Two 25 x 47 x 12 mm ball bearings carry the tilt shaft of a camera head in a housing bored to 46.98 mm. Their outer rings must stand 20 mm apart. The housing has a shoulder at one end only, so this part must also stop the bearings from moving toward the open end, under 90 N when the crane swings. A 30 mm spacer turns with the shaft inside it. The housing's wall is 3 mm thick and can be reached from outside at one place, halfway between the bearings. Sixty sets are built a year.

Spacing the outer rings takes a plain ring, turned from aluminium tube and faced to 20 mm. Its 46.9 mm outside diameter slides into the 46.98 mm bore.

The missing second shoulder is the real problem. A groove for a retaining ring would weaken a 3 mm housing wall, so the spacer itself becomes the stop. It has one radial M4 thread at mid-length, where a screw through the housing wall can reach it. Thrust toward the open end then passes from the inner bearing into the ring and through the screw to the housing. Ninety newtons on an M4 core is about 12 MPa.

The 38 mm bore leaves a 4.45 mm wall, enough for six turns of M4 thread. It also leaves 4 mm all round the turning spacer, so a screw tip that stands slightly proud does no harm.

CAD program (build123d, mm):

```python
"""Bearing ring."""

from build123d import *

BEARING_OD = 47
BEARING_W = 12
BEARING_SEAT = BEARING_OD - 0.02  # N7 in aluminium
ARM_W = 40
BOSS_OUT = 5
BOSS_L = ARM_W + BOSS_OUT
TILT_SPAN = BOSS_L - 1  # over both bearings
TILT_GAP = TILT_SPAN - 2 * BEARING_W
RING_BORE = 38
HIGH = (Align.CENTER, Align.CENTER, Align.MAX)


def facing(point, normal):
    """A place whose z axis is the normal."""
    return Location(Plane(origin=point, z_dir=normal))


def section(*corners):
    """Half section of a turned piece as (radius, z) points, from corners (diameter, z) or (diameter, z, chamfer)."""
    plain, points = [Vector(c[0] / 2, c[1]) for c in corners], []
    for k, corner in enumerate(corners):
        neighbours = (plain[k - 1], plain[(k + 1) % len(plain)])
        points += [plain[k] + (n - plain[k]).normalized() * corner[2] for n in neighbours] if len(corner) > 2 else [plain[k]]
    return [(round(p.X, 4), round(p.Y, 4)) for p in points]


def ring(bore, outside, length, chamfer=0.3):
    return section((bore, 0, chamfer), (outside, 0, chamfer), (outside, length, chamfer), (bore, length, chamfer))


def profile(points, plane=Plane.XZ):
    with BuildSketch(plane) as sketch:
        with BuildLine():
            Polyline(*points, close=True)
        make_face()
    return sketch.sketch


def drilled(diameter, depth):
    Cylinder(diameter / 2, depth, align=HIGH, mode=Mode.SUBTRACT)


BEARING_RING = ring(RING_BORE, BEARING_SEAT - 0.08, TILT_GAP)

with BuildPart() as spacer:
    revolve(profile(BEARING_RING), Axis.Z)
    with Locations(facing((-BEARING_OD / 2, 0, TILT_GAP / 2), (-1, 0, 0))):
        drilled(4, BEARING_OD / 2)

result = spacer.part
```
